Please design the small bridge at the front of the hatch opening on our survey drone. It ties two side frames together, holds the hatch's magnets and has a radio hanging from it.

Work in the plane of the hatch seat: x from the centreline, y aft from the wing's leading edge. The frames are 3 mm plywood, from x ±35 to ±38. Their top edges are stepped 3 mm below the seat, from the front up to y -102. The hatch has magnets, 8 mm across and 3 mm thick, at x ±16, y -127; their partners must lie flush with the seat. Each pair can pull up with some 20 N when the hatch is lifted.

The radio measures 54 x 28 x 11 mm, weighs 15 g and is taped on from below, centred at y -118. Nothing may reach ahead of y -137. One per aircraft, 100 a year.

The step in the frames is 3 mm deep and so are the magnets, so 3 mm birch plywood fills the step and takes the magnets in plain through holes. A laser cuts the whole part in one pass.

It is 76 mm wide, out to the outer faces of both frames, so that it glues onto their full thickness. Fore and aft it measures 32 mm, from y -134 to the step at -102. That gives the 28 mm radio 2 mm to spare at each edge.

The magnet holes are 8.1 mm, for a thin glue line. A pull of 20 N on each, about 20 mm from the frame, bends the deck with 410 N mm. Beside a hole 24 mm of width is left, or 36 mm³, so the wood sees 11 MPa. Three-ply birch bears some 60 MPa along its face grain but only about 10 MPa across it, so the deck must be cut with the face grain running from frame to frame.

The part in CadQuery (millimetres):

```python
"""Front deck. Its underside is at z = 0, and the hatch seat at z = 3."""

import cadquery as cq

FIT = 0.1  # glue line, on the diameter
HATCH_MAGNETS = [(x, y) for y in (-127, 144) for x in (16, -16)]
MAGNET_D = 8
PLY = 3
FRAME_X = 35
FRONT_DECK = (-134, -102)
span = FRONT_DECK

result = (
    cq.Workplane("XY")
    .center(0, sum(span) / 2)
    .rect(2 * (FRAME_X + PLY), span[1] - span[0])
    .extrude(PLY)
    .cut(
        cq.Workplane("XY")
        .pushPoints([place for place in HATCH_MAGNETS if span[0] < place[1] < span[1]])
        .circle((MAGNET_D + FIT) / 2)
        .extrude(PLY)
    )
)
```
